A floor-scrubbing deck is a flat 4 mm mild-steel plate, 197 mm deep at its middle, and needs a stiffener that also carries its water valve. Take the middle between the two brush spindles, on the plate's top, as datum, with u across and v rearward: a 2.6 kg gearmotor stands at u = ±150, v = 0, the plate's front edge is at v = −127, its hangers reach forward to v = −70, and the free strip between runs from a hose fitting at u = −121 to the plate's edge at u = 225. The valve has a 40 mm round body and a horizontal M12 stud, 14 mm long, and sits at u = 42, 30 mm above the plate, facing forward; everything gets wet, and 20 are made a year.

A flat plate bends easily between its motors, so I stand a second plate on edge and weld it on. The rib is 4 mm S235, like the deck, laser-cut and powder-coated with it.

At 56 mm high its second moment is 4 × 56³ / 12 = 58,500 mm⁴. The plate's own is 197 × 4³ / 12 = 1,050 mm⁴. Welded together they bend as one T, with the plate as its flange: their sections of 224 and 788 mm² lie 30 mm apart, middle to middle, which adds 224 × 788 / 1,012 × 30² = 157,000 mm⁴. That makes up to 217,000 mm⁴, some 200 times the bare plate.

It runs from u = −92 to 204, which covers the motor at +150 and stays 29 mm short of the hose fitting. The other motor is 58 mm beyond its end. There the plate carries 25.5 N × 58 mm = 1.5 N·m alone, about 3 MPa.

A 12.5 mm hole takes the valve's stud. Through 4 mm of steel, 10 mm of thread is left for a thin nut. The two free corners are rounded to 8 mm.

The model, in CadQuery:

```python
"""Deck rib. x runs along u, y upward from the plate's top, z forward from v = -80."""

import cadquery as cq

THICK = 4
RIB_U = (-92, 204)
WATER_VALVE = (42, 30)

result = (
    cq.Workplane("XY")
    .box(RIB_U[1] - RIB_U[0], 56, THICK, centered=False)
    .translate((RIB_U[0], 0, 0))
    .edges("|Z and >Y")
    .fillet(8)
    .cut(cq.Workplane("XY").center(*WATER_VALVE).circle(12.5 / 2).extrude(THICK))
)
```
